Intermediate shaft in a small greased gearbox: one wheel drives it, and it drives two spindles. Datum: front face of its rear bearing.

- Bearings: 6 × 13 × 5 mm, inner ring 8.2 mm outside, at −5 to 0 and 45.5 to 50.5 mm.
- Wheel: 6 mm bore with keyway for a 2 × 2 × 8 mm key, 10 mm wide, from −21.5 to −11.5 mm; a loose spacer fills the gap to the bearing. The wheel must not slide off.
- Spindles: 21 teeth, module 0.7, 20°, axes 15.75 mm away; one has its teeth at 26 to 34 mm, the other at 36 to 44 mm.
- 1.25 N m from the wheel, 119 N tooth force, up to 2,100 rpm.
- From −5 to 11.5 mm it runs in a 13 mm bore.
- A fixed cover lies at −24.5 mm. The fixed nose plate, which holds the front bearing, begins at 45.5 mm.
- 240 a year.

Both spindles have the same gear and centre distance, so one pinion serves them: 15.75 = 0.35 × (21 + z) gives 24 teeth. It is 18 mm long and spans both planes in a single hobbing cut. Shaft and pinion are one piece of 16MnCr5, turned, hobbed, case-hardened and ground on the journals.

The wheel overhangs the rear bearing, which makes that journal the critical place. Bending is 119 N × 14 mm = 1.7 N m. At the 5.6 mm grinding relief this gives 97 MPa, with 36 MPa of torsion.

An 8 mm shoulder meets each bearing's inner ring and stays off the outer one. The shank then grows to 10 mm, stiff yet clear of the 13 mm bore.

The bearing seats are 6.008 mm for a light press. Behind the rear one the journal drops to 5.99 mm, so the wheel slides on. A keyseat drives it and an E-clip groove retains it. The shaft ends at −23.5 mm, 1 mm from the cover.

The model, in CadQuery:

```python
"""Layshaft."""

from math import acos, cos, degrees, pi, radians, sin, tan
import cadquery as cq

SNUG = 0.01  # g6 journals and gear seats; the slip fit of an outer ring
SMALL_TIGHT = 0.008
MOUTH = 0.3  # lead-in of small holes and shaft ends
CENTRE_D = 2  # 60 degree centre holes of the ground shafts
Z_REAR, REAR_H, CASE_H, HOUSING_H = 65, 30, 92, 38
Z_JOINT = Z_REAR + REAR_H
Z_SEAM = Z_JOINT + CASE_H
Z_FACE = Z_SEAM + HOUSING_H
B6902 = (15, 28, 7, 19.2)
B686 = (6, 13, 5, 8.2)
SPACER_H = 7
CASE_STEP = 29
COVER_FLANGE = 8
COVER_LIP = 4
Z_COVER = Z_JOINT + CASE_STEP - COVER_FLANGE
MODULE = 0.7
PINION_TEETH = 24
BACKLASH = 0.05  # off each gear's teeth
FACE1 = 10
JOURNAL_D, RELIEF_W, RELIEF_DEEP = 6, 1, 0.2
KEY_W = 2
KEY_DEEP = 1.2
LAY_KEY_L = 8
ECLIP_D = 5
ECLIP_GROOVE = 0.75
PINION_H, PINION_GAP = 18, 1.5  # the pinion spans both planes of spindle teeth, and ends this far under the nose plate
CENTRAL_NECK = 7
CENTRAL_SPAN = 2 * B6902[2] + SPACER_H
Z_CENTRAL = Z_COVER + COVER_LIP  # underside of the lower bearing of the gear that drives the wheel
Z_LEVEL1 = Z_CENTRAL + CENTRAL_SPAN + CENTRAL_NECK
LAY_SHOULDER_D = 8
LAY_SHOULDER = 1.5
LAY_SHANK_D = 10
LAY_TAIL = 2
PLATE_H = 10
Z_PLATE = Z_FACE - PLATE_H
HOUSING_SPIGOT = 6
PARTITION_H = 18
Z_DECK = Z_SEAM - HOUSING_SPIGOT  # the front end of the 13 mm bore
Z_PARTITION = Z_DECK - PARTITION_H
SEAT_LIP = 1.5
Z_SEAT = Z_PARTITION + SEAT_LIP
Z_LEVEL2 = Z_PLATE - PINION_GAP - PINION_H
Z_LAY = Z_SEAT + B686[2]  # the layshaft's lower shoulder
LAY_SPAN = Z_PLATE - Z_LAY
LAY_SPACER_H = Z_SEAT - Z_LEVEL1 - FACE1


def polar(radius, angle):
    return radius * cos(radians(angle)), radius * sin(radians(angle))


def turned(points):
    """A round piece, from the (diameter, z) corners of its half section."""
    return cq.Workplane("XZ").polyline([(d / 2, z) for d, z in points]).close().revolve(360, (0, 0), (0, 1))


def centre_hole():
    return turned([(0, 0), (CENTRE_D, 0), (0, -CENTRE_D / 2 / tan(radians(30)))])


def gear_outline(teeth, z):
    """Involute teeth of 20 degrees with round roots, the first tooth on +X."""
    pitch = MODULE * teeth / 2
    base = pitch * cos(radians(20))
    tip, root = pitch + MODULE, pitch - 1.25 * MODULE
    thickness = MODULE * pi / 2 - BACKLASH
    involute = lambda r: tan(acos(base / r)) - acos(base / r)
    half = lambda r: degrees(thickness / (2 * pitch) + involute(pitch) - involute(r))
    step = 360 / teeth
    outline = cq.Workplane("XY", origin=(0, 0, z)).moveTo(*polar(base, -half(base)))
    for k in range(teeth):
        at = k * step
        outline = (
            outline.threePointArc(polar(pitch, at - half(pitch)), polar(tip, at - half(tip)))
            .threePointArc(polar(tip, at), polar(tip, at + half(tip)))
            .threePointArc(polar(pitch, at + half(pitch)), polar(base, at + half(base)))
            .threePointArc(polar(root, at + step / 2), polar(base, at + step - half(base)))
        )
    return outline.close()


def keyseat(z, length):
    """The outline of a key's pocket on the +X side of a 6 mm journal, at its floor."""
    return cq.Workplane("YZ", origin=(JOURNAL_D / 2 - KEY_DEEP, 0, z)).slot2D(length, KEY_W, 90)


def groove(d, floor, z0, z1):
    return [(d, z0), (floor, z0), (floor, z1), (d, z1)]


def start(d, z, size):
    """An outside edge, broken, where a diameter begins."""
    return [(d - 2 * size, z), (d, z + size)]


def finish(d, z, size):
    """An outside edge, broken, where a diameter ends."""
    return [(d, z - size), (d - 2 * size, z)]


LAY_GEAR_Z = -B686[2] - LAY_SPACER_H - FACE1
LAY_TEETH_Z = Z_LEVEL2 - Z_LAY
LAY_LOWER = [*start(JOURNAL_D - SNUG, LAY_GEAR_Z - LAY_TAIL, MOUTH), (JOURNAL_D - SNUG, -B686[2] - 1), (JOURNAL_D + SMALL_TIGHT, -B686[2] - 1), (JOURNAL_D + SMALL_TIGHT, 0),
             (LAY_SHOULDER_D, 0), (LAY_SHOULDER_D, LAY_SHOULDER), *start(LAY_SHANK_D, LAY_SHOULDER, MOUTH), (LAY_SHANK_D, LAY_TEETH_Z - 1), (LAY_SHANK_D + 2, LAY_TEETH_Z)]
LAY_UPPER = [(LAY_SHOULDER_D, LAY_TEETH_Z + PINION_H), (LAY_SHOULDER_D, LAY_SPAN), (JOURNAL_D + SMALL_TIGHT, LAY_SPAN), *finish(JOURNAL_D + SMALL_TIGHT, LAY_SPAN + B686[2], MOUTH)]
LAY_GROOVES = [(ECLIP_D, LAY_GEAR_Z - ECLIP_GROOVE, LAY_GEAR_Z), (JOURNAL_D - 2 * RELIEF_DEEP, -RELIEF_W, 0), (JOURNAL_D - 2 * RELIEF_DEEP, LAY_SPAN, LAY_SPAN + RELIEF_W)]


def solid_piece(outside):
    return turned([*outside, (0, outside[-1][1]), (0, outside[0][1])])


def outside_groove(floor, z0, z1):
    return turned(groove(floor + 6, floor, z0, z1))


shaft = (
    solid_piece(LAY_LOWER)
    .union(gear_outline(PINION_TEETH, LAY_TEETH_Z).extrude(PINION_H))
    .union(solid_piece(LAY_UPPER))
)
for cut in LAY_GROOVES:
    shaft = shaft.cut(outside_groove(*cut))
shaft = (
    shaft.cut(keyseat(LAY_GEAR_Z + FACE1 / 2, LAY_KEY_L).extrude(KEY_W))
    .cut(centre_hole().rotate((0, 0, 0), (1, 0, 0), 180).translate((0, 0, LAY_GEAR_Z - LAY_TAIL)))
    .cut(centre_hole().translate((0, 0, LAY_SPAN + B686[2])))
)

result = shaft
```
